Two identical seals close the seams of a small servo case against dust and strong water jets. Each lies flat between two rigid faces that stop 0.5 mm apart, held by hard stops elsewhere. On one seam a rubber cable grommet, 4.1 mm high when free, fills a notch 6 mm wide and 3.7 mm deep in one face, and the seal crosses it. The case is 40 x 20 mm outside with 1.5 mm corner radii. Within the seam a plastic spigot of 38.2 x 18.2 mm, cut away at its corners, stands through the ring and locates it; on one seam the spigot has more gaps. The mounting plate's edge comes within 0.25 mm of the case side. Four screws supply 300 N in all to close the seams. The case runs hot near its motor, around 100 C at worst. Owners open it now and then, so the seal must lift off and go back. Quantity: 200,000 a year, two per servo.

Silicone keeps its spring at 100 C and doesn't stick to the faces, so the ring can be used again. It is pressed in a two-plate mould parted midway between the sealing faces, which keeps flash off them.

The ring is 0.7 mm thick, so the 0.5 mm seam squeezes it by 29%. Over the grommet it gets less: the two rubbers, 4.8 mm high together, are pressed into 4.2 mm, which is about 13%. That is the seal's weakest place, and the first to look at in a jet test. Its inside matches the spigot at 38.2 x 18.2 mm; its outside is 39.9 x 19.9, which leaves 0.85 mm of width along the sides. The edges are rounded at 0.2 mm.

The silicone must be soft, 40 Shore A, or the screws can't close the seams. With a modulus of about 1.7 MPa, and the spigot keeping it from spreading inward, it takes up to 2.3 MPa to squeeze it by 29%. Over the ring's 99 mm² that is about 230 N, and the screws give 300 N, which passes through both seams in turn. At 70 Shore A it would take over 400 N.

Rubber changes shape, not volume. The section of 0.56 mm² widens to about 1.1 mm in the seam, so a soft bead of 0.2 mm or a little more stands out round the case. It may brush the edge of the mounting plate, but gives way there.

The part in FreeCAD (millimetres):

```python
"""Gasket."""

import FreeCAD as App
import Part
from FreeCAD import Vector

CASE_L = 40
CASE_W = 20
CASE_R = 1.5
SPIGOT_L, SPIGOT_W = 38.2, 18.2  # the spigot that locates the ring
GASKET_T, GASKET_R, GASKET_INSET = 0.7, 0.2, 0.05  # squeezed 29% in the seam


def rounded_box(length, width, height, radius):
    """Box centred on the origin, with its upright edges rounded."""
    box = Part.makeBox(length, width, height, Vector(-length / 2, -width / 2, -height / 2))
    upright = [e for e in box.Edges if abs(e.CenterOfMass.z) < 1e-6]
    return box.makeFillet(radius, upright)


outer = rounded_box(CASE_L - 2 * GASKET_INSET, CASE_W - 2 * GASKET_INSET, GASKET_T, CASE_R - GASKET_INSET)
inner = rounded_box(SPIGOT_L, SPIGOT_W, GASKET_T, CASE_R)
gasket = outer.cut(inner)

# edges of the top and bottom faces
rims = [e for e in gasket.Edges if abs(e.CenterOfMass.z) > GASKET_T / 4]
gasket = gasket.makeFillet(GASKET_R, rims)

result = gasket
Part.show(result)
```
